We need the foot that sits under each motor of a small quadcopter, four to a craft and 2,000 a year. It takes the landings on stone, grit and grass. An 850 g craft may come down on one foot first.

The foot lies against the flat underside of the arm. With the origin on the rotor axis and x outward along the arm, the motor's four M3 screws are at (±5.66, ±5.66) mm. They are 12 mm long, with button heads 5.7 mm across and 1.65 mm high. They come up through the foot and the 6 mm arm into threads 4 mm deep, and the motor's coils begin 4.8 mm above the arm. Elsewhere under the craft, screw heads reach 4.2 mm below the arms and must stay off the ground.

Two thousand a year repay a small mould, and glass-filled nylon stands up to knocks and grit.

The screws set the flange. At 2.5 mm thick it leaves 12 - 6 - 2.5 = 3.5 mm of thread in the motor, which is nearly all there is, and 1.3 mm short of the coils. Lobes of 3.6 mm radius surround the screws.

The foot is 5 mm deep in all, so the body's lowest heads stay 0.8 mm up. Below the flange it narrows to a blunt wedge that lies mostly toward the arm's inner end. The wedge keeps clear of the screws, with round seats just over 6 mm across cut for their heads, which also end above the ground.

A solid wedge would be thick and sink as it cools. A tapered hollow from the arm's side, 2.5 mm deep, leaves 2.5 mm under it. It is hidden once fitted. Its walls slope by 18° to 26°, too much to grip the core, so the pins for the four straight screw holes stand on the core's side and hold the part there when the mould opens. The flange's edge has 5° of draft.

CAD program (CadQuery, mm):

```python
"""Skid. A flange under the motor pad and a blunt wedge, deepest at its inner end; its top is z = 0."""

import math
import cadquery as cq

SKID_H = 5
M3_CLEAR = 3.2
MOTOR_PCD = 16
MOTOR_HOLES = [(sx * MOTOR_PCD / 2 * math.sqrt(0.5), sy * MOTOR_PCD / 2 * math.sqrt(0.5)) for sx, sy in ((1, 1), (-1, 1), (-1, -1), (1, -1))]
SKID_WALL, SKID_DRAFT, SKID_LOBE_R, SKID_SEAT_R = 2.5, 5, 3.6, 3  # motor screws engage 3.5 and stay 1.3 short of the coils


def belt(circles, z=0):
    """A wire of arcs (x, y, r) and their tangents at height z, anticlockwise; a negative r is a hollow."""
    def touch(c, a):
        return cq.Vector(c[0] + c[2] * math.sin(a), c[1] - c[2] * math.cos(a), z)

    pairs = list(zip(circles, circles[1:] + circles[:1]))
    ways = [math.atan2(b[1] - a[1], b[0] - a[0]) + math.asin((a[2] - b[2]) / math.dist(a[:2], b[:2])) for a, b in pairs]
    edges = []
    for (a, b), came, goes in zip(pairs, ways[-1:] + ways, ways):
        sweep = (goes - came) % math.tau if a[2] > 0 else -((came - goes) % math.tau)
        if a[2]:
            edges.append(cq.Edge.makeThreePointArc(touch(a, came), touch(a, came + sweep / 2), touch(a, goes)))
        edges.append(cq.Edge.makeLine(touch(a, goes), touch(b, goes)))
    return cq.Wire.assembleEdges(edges)


def across_x(half):
    """An outline from its +y half, given from -x to +x."""
    return [(x, -y, r) for x, y, r in half if y] + half[::-1]


def skid_outline(inset=0, z=0):
    (x, y), r = MOTOR_HOLES[0], SKID_LOBE_R - inset
    return belt(across_x([(-11, 2.5, r - 1), (-x, y, r), (x, y, r)]), z)


def skid_core():
    """The hollow in the face that lies on the arm"""
    sections = [
        belt([(-9.3, 0, 2.4 - 1.5 * shrink), (0, 0, 1.6 - shrink)], z)
        for z, shrink in ((0, 0), (SKID_WALL - SKID_H, 0.8))
    ]
    core = cq.Workplane(obj=cq.Solid.makeLoft(sections, True))
    return core.faces("<Z").edges().fillet(0.6)


draft = SKID_WALL * math.tan(math.radians(SKID_DRAFT))
sole = belt(across_x([(-10.5, 1.2, 1.5), (-7, 1.6, 1.5), (0.5, 0.6, 1.5)]), -SKID_H)
body = cq.Solid.makeLoft([skid_outline(), skid_outline(draft, -SKID_WALL), sole], True)

holes = cq.Workplane("XY").pushPoints(MOTOR_HOLES).circle(M3_CLEAR / 2).extrude(-SKID_WALL)
seat = cq.Solid.makeCone(SKID_SEAT_R + 0.1, SKID_SEAT_R, SKID_H - SKID_WALL)
seats = (
    cq.Workplane("XY", origin=(0, 0, -SKID_H))
    .pushPoints(MOTOR_HOLES)
    .eachpoint(lambda loc: seat.moved(loc))
)

result = cq.Workplane(obj=body).cut(skid_core()).cut(holes).cut(seats)
```
